Two of these blades make one rotor of a small quadcopter that turns anticlockwise seen from above, at up to 13,000 rpm, and each must lift 0.6 N. The blade swings freely on a screw with a shoulder 3 mm thick and 4.35 mm long under a 4.3 mm head, which stands 5 mm from the rotor axis on the flat top of an 18.5 mm motor bell; it must straighten by itself when spinning and fold back across the bell until it meets the other blade's hub, and the aircraft's body begins 64 mm from the rotor axis. Users break blades and replace them, and 400,000 a year go into new aircraft.

At 13,000 rpm (1,361 rad/s) the blade of about 0.95 g, centred 30 mm from the rotor axis, pulls with some 53 N. The slimmest root section has about 7 mm², so the pull alone puts about 8 MPa on it. The outer blade lies about 1.2 mm lower than the root, and the lift acts some 34 mm beyond it, so both bend the root upward, with 53 × 1.2 + 0.6 × 34 ≈ 84 N mm. On a section modulus of about 2.1 mm³ that adds 40 MPa, and the root's underside carries up to 48 MPa. Glass-filled nylon breaks at about 100 MPa when moist, so it takes that twice over, and it stays stiff where the blade is thin; injection moulding gives the twisted shape.

The hub is 4.2 mm high with a 3.2 mm bore, so it keeps 0.15 mm of end play under the screw head and swings freely. The tip runs 60.5 mm from the rotor axis, 3.5 mm clear of the body.

Over the first 14 mm the blade stays above the bell's face, so it can fold across it. Its angle falls from about 15° at a third of its length to 8° near the tip. Beyond the root it is 1.0 to 1.3 mm thick and thins only in the last 2 mm of its width to a 0.3 mm trailing edge, so the mould fills.

The part in CadQuery (millimetres):

```python
"""Propeller blade CCW."""

import math
import cadquery as cq

PLAY = 0.2
LEAD_IN = 0.3
HUB_D = 5.8
HUB_H = 4.2
AEROFOIL = ((0, 0), (0.02, 0.42), (0.1, 0.8), (0.35, 1), (0.7, 0.99), (1, 0.95))  # share of the way from the nose to the taper, and of the thickness
BLADE_EDGE, BLADE_TAPER = 0.3, 2  # the section keeps a wall that fills until it tapers to the trailing edge
SHOULDER_D = 3
BLADE_ROWS = ((1.8, 2.2, -2.2, 2.6, 2.2, 2.4, 0.05), (5, 3.0, -2.4, 3.0, 1.8, 1.8, 0.1), (9, 5.2, -4.2, 3.2, 1.2, 1.3, 0.35),
              (14, 6.4, -6.6, 3.1, 0.3, 1.3, 0.5), (21, 6.7, -8.2, 2.9, -1.0, 1.2, 0.6), (29, 6.4, -8.5, 2.6, -1.1, 1.1, 0.6),
              (37, 5.9, -7.8, 2.2, -0.8, 1.1, 0.5), (44, 5.4, -6.5, 1.8, -0.4, 1.0, 0.4), (50, 4.9, -4.9, 1.5, -0.1, 1.0, 0.3),
              (53.5, 4.4, -3.7, 1.3, 0.1, 1.0, 0.2), (55.5, 3.0, -2.7, 1.1, 0.2, 1.0, 0.15))


def camber_point(row, share):
    """On the camber line, at that share of the chord from the leading edge."""
    x, lead, trail, high, low, _, camber = row
    return cq.Vector(x, lead + (trail - lead) * share, high + (low - high) * share + 4 * camber * share * (1 - share))


def blade_section(row):
    """An aerofoil with a round nose and a thin trailing edge."""
    _, lead, trail, _, _, thick, _ = row
    knee = 1 - BLADE_TAPER / (lead - trail)
    tails = [camber_point(row, 1) + cq.Vector(0, 0, way * BLADE_EDGE / 2) for way in (1, -1)]
    sides = []
    for way, tail in zip((1, -1), tails):
        stations = [camber_point(row, share * knee) + cq.Vector(0, 0, way * part * thick / 2) for share, part in AEROFOIL]
        skin = cq.Edge.makeSpline(stations, parameters=[math.sqrt(share) for share, _ in AEROFOIL])
        end = skin.endPoint()
        taper = cq.Edge.makeBezier([end, end + skin.tangentAt(1, mode="parameter") * (BLADE_TAPER / 3), tail])
        sides.append((skin, taper))
    (top, top_taper), (bottom, bottom_taper) = sides
    outline = cq.Wire.assembleEdges([top, top_taper, cq.Edge.makeLine(*tails), bottom_taper, bottom])
    return cq.Face.makeFromWires(outline).clean().outerWire()


def make_blade_ccw():
    """The blade that turns anticlockwise, seen from above.

    Origin on the screw's axis, 5 mm from the rotor axis, at the bell's top; the tip points to +x, the leading edge to +y.
    """
    hub = (
        cq.Workplane("XY")
        .circle(HUB_D / 2)
        .circle((SHOULDER_D + PLAY) / 2)
        .extrude(HUB_H)
        .faces(">Z")
        .edges(cq.selectors.RadiusNthSelector(0))
        .chamfer(LEAD_IN)
    )
    blade = cq.Workplane(obj=cq.Solid.makeLoft([blade_section(row) for row in BLADE_ROWS]))
    return blade.union(hub)


result = make_blade_ccw()
```
